At a robot's wrist, a 40 mm pin runs through two taper roller bearings and is fixed in one side plate. In the other plate, something must support the pin and pass the locknut's force on to the bearing.

Along the pin, from the middle of the joint:
- the bearing's inner ring ends at 44 mm;
- a 50 mm lip seal sits from 45 to 53 mm, its lip at about 52 mm, pointing outward;
- the side plate runs from 67 to 82 mm, bored 50 mm;
- the locknut, 52 mm outside, must press on this part and never on the plate.

The part is pushed in from outside, through plate and seal, after the seal is fitted. It must slide freely while the preload is set. Radial load is up to 6 kN. Grease inside, dust outside. One per robot, 60 a year.

The part is a tube that does three things: it is the seal's running surface, a bearing spacer and a bush in the plate. It starts at the bearing, at 44 mm, and ends at 83, so it stands 1 mm proud of the plate and takes all of the nut's force. That makes it 39 mm long.

To slide, it has 0.02 mm of play on the pin and the same in the plate: 40.02 mm inside and 49.98 outside. The wall of 5 mm carries 6 kN over 15 mm of plate at only 8 MPa of bearing pressure.

The seal's lip points toward the sleeve as it comes in, and a square edge would fold it. So the inner end is a cone, from 46 mm to full size over 4 mm. It ends at 48 mm, well short of where the lip runs.

I turn it from C45, which gives a harder running surface than mild steel. Outside and bore are cut in one chucking, so they are concentric. Turning leaves a fine spiral that would wear the seal's lip, so I then polish the outside to Ra 0.2 to 0.8 µm, without feed along the part.

The part in build123d (millimetres):

```python
"""Wrist sleeve. z = 0 is the end at the bearing, 44 mm from the middle of the joint, and z points outward."""

from build123d import *

LEAD_IN = 0.5
TAPER_OUT = 44
SEAL_CONE_D, SEAL_CONE_L = 46, 4  # DIN 3760 lead-in. The seals' lips point outward, so that spent grease passes them
PIN_D = 40
SLEEVE_D = 50
WRIST_IN = 67
WRIST_T = 15


def lathe_section(points):
    """A half section from (diameter, z); a third number chamfers that corner."""
    out = []
    for k, (d, z, *c) in enumerate(points):
        p = Vector(d / 2, 0, z)
        ways = [(Vector(q[0] / 2, 0, q[1]) - p).normalized() for q in (points[k - 1], points[(k + 1) % len(points)])]
        out += [p + way * c[0] for way in ways] if c else [p]
    return Face(Wire.make_polygon(out))


WRIST_OUT = WRIST_IN + WRIST_T
length = WRIST_OUT + 1 - TAPER_OUT

d, bore = SLEEVE_D - 0.02, PIN_D + 0.02
with BuildPart() as part:
    revolve(lathe_section([(bore, 0, LEAD_IN), (SEAL_CONE_D, 0), (d, SEAL_CONE_L), (d, length, LEAD_IN), (bore, length, LEAD_IN)]), Axis.Z)

result = part.part
```
